Each leg at the drive end of a wine press needs a foot to stand on.

- Leg: a closed box of stainless 304 with 5 mm walls, 200 mm along the press and 120 mm deep.
- Load: about 43 kN straight down with the drum full.
- Floor: wet concrete, hosed daily, with fruit acid and caustic. The press is shimmed level.
- Two M12 floor anchors per foot keep the press from shifting. The floor is drilled beforehand, but a spanner must reach them once the press stands. A frame rail runs inward from the leg, 85 mm above the floor.
- People walk along the leg's outer face, and nothing may stick out there.
- Needed: 40 a year.

The leg's walls have a section of only about 3,100 mm², so on their own they would press on the concrete with 43,000 / 3,100 = 14 MPa. A plate of 300 × 180 mm brings this down to 43,000 / 54,000 = 0.8 MPa on average.

It reaches 50 mm past the leg on both sides and 60 mm inward. The outer edge is flush with the leg, so there is nothing to trip over. This puts the leg 30 mm off the plate's middle, so the pressure rises to 0.8 × (1 + 6 × 30 / 180) = 1.6 MPa at the outer edge and falls to nothing at the inner one.

Thickness follows from the 50 mm overhangs at the sides. At the outer edge, the plate bends to 1.6 × 50² / 2 / (8² / 6) = 188 MPa at 8 mm. At 6 mm it would be 333 MPa, above the yield of 304 at about 210 MPa. The 8 mm plate holds, but with little in hand. It also needs shims that cover the whole plate: small ones under the overhangs would bend it past yield.

Two 14 mm anchor holes lie 32 mm inside the leg's inner face, with at least 77 mm of height for a spanner. The foot is laser cut from 304, welded under the leg and passivated with the frame.

CAD program (CadQuery, mm):

```python
"""Right foot."""

import cadquery as cq

FOOT_T = 8
RIGHT_W = 200
SIDES = (-1, 1)  # left and right

result = (
    cq.Workplane("XY")
    .center(0, -90)
    .rect(RIGHT_W + 100, 180)
    .extrude(FOOT_T)
    .edges("|Z")
    .fillet(4)
    # anchors
    .cut(
        cq.Workplane("XY")
        .pushPoints([(side * 60, -152) for side in SIDES])
        .circle(14 / 2)
        .extrude(FOOT_T)
    )
)
```
